The panel closes the front of an electronics box that hangs under a drone, and shows five status lamps. Positions count from the middle of the box's lower edge.
- Box outline: 236 mm wide up to a height of 58, then sides leaning in by 20° to the top at 128. The corners at both these heights are rounded to 3.5 mm.
- Frame behind: M3 threads at height 9, in the middle and 70 mm to each side, and one at height 121 in the middle.
- A foam gasket lies between frame and panel, with metal stops at the screws.
- Lamps: five of 5 mm diameter, 18.5 mm apart, at height 38. Their circuit board stands on two pillars bonded to the panel's back.
- Light rain, vibration. It comes off for service.

This is a flat cover with no bends, so it is laser-cut from 5052-H32 sheet and powder-coated against the weather. One cut makes the outline and every hole.

The sheet is 1.52 mm thick. It follows the box's outline exactly, so the gasket is covered to its edge and nothing stands out to catch. Four 3.4 mm holes match the frame's threads.

The lamp holes are 5.2 mm: the lamps pass with 0.1 mm all round, and little water can. A powder coat is 0.06 to 0.1 mm thick and would fill that gap, so these five holes are plugged while the panel is coated. The board's pillars are bonded on behind, so no further screw heads or holes are needed in the face.

The upper part has one screw only. Whether the gasket stays pressed at the shoulders must be tried with water.

The model, in build123d:

```python
"""Front panel, drawn flat: the box's lower edge lies at y = 92, and z points out of the box."""

import math
from collections import namedtuple
from build123d import *

CLEAR = {2.5: 2.9, 3: 3.4, 4: 4.5, 5: 5.5}
X, Y, Z = Vector(1, 0, 0), Vector(0, 1, 0), Vector(0, 0, 1)
ON_BASE = (Align.CENTER, Align.CENTER, Align.MIN)
BOX_Y = 118
BOX_Z = 92
BOX_SHOULDER = 150
BOX_TOP = 220
BOX_SLANT = 20
BOX_TOP_Y = BOX_Y - (BOX_TOP - BOX_SHOULDER) * math.tan(math.radians(BOX_SLANT))
SHELL_T = 1.52
BEND_R = 2
PANEL_SCREWS = [(-70, 101), (0, 101), (70, 101), (0, 213)]
LAMPS = [18.5 * k for k in range(-2, 3)]
LAMP_Z = 130
Drilling = namedtuple("Drilling", "at way d depth thread length ream sink", defaults=(0, 0, 0, 0))


def facing(at, way):
    """A place whose z axis points along way."""
    way = Vector(way)
    return Location(Plane(at, x_dir=Y if abs(way.X) > 0.9 else X, z_dir=way))


def drill(holes):
    """Cuts plain, tapped, reamed and countersunk holes in the part that is being built."""
    for hole in holes:
        with Locations(facing(hole.at, hole.way)):
            Cylinder((hole.ream or hole.d) / 2, hole.depth, align=ON_BASE, mode=Mode.SUBTRACT)
            if hole.thread:
                Cylinder(hole.thread / 2, hole.length, align=ON_BASE, mode=Mode.SUBTRACT)
            if hole.sink:
                Cone(hole.sink / 2, hole.d / 2, (hole.sink - hole.d) / 2, align=ON_BASE, mode=Mode.SUBTRACT)


def through(spots, d, t):
    return [Drilling((x, y, t), -Z, d, t) for x, y in spots]


def box_section(inset, foot):
    slant = math.radians(BOX_SLANT)
    shoulder, top = (BOX_Y - inset, BOX_SHOULDER - inset * math.tan(slant / 2)), (BOX_TOP_Y - inset * math.tan(math.pi / 4 - slant / 2), BOX_TOP - inset)
    with BuildSketch() as section:
        right = [(BOX_Y - inset, foot), shoulder, top]
        Polygon(*right, *((-y, z) for y, z in right[::-1]), align=None)
        fillet([v for v in section.vertices() if v.Y > foot + 1], max(BEND_R + SHELL_T - inset, BEND_R))
    return section.sketch


with BuildPart() as panel:
    extrude(box_section(0, BOX_Z), SHELL_T)
    drill(through(PANEL_SCREWS, CLEAR[3], SHELL_T) + through([(y, LAMP_Z) for y in LAMPS], 5.2, SHELL_T))

result = panel.part
```
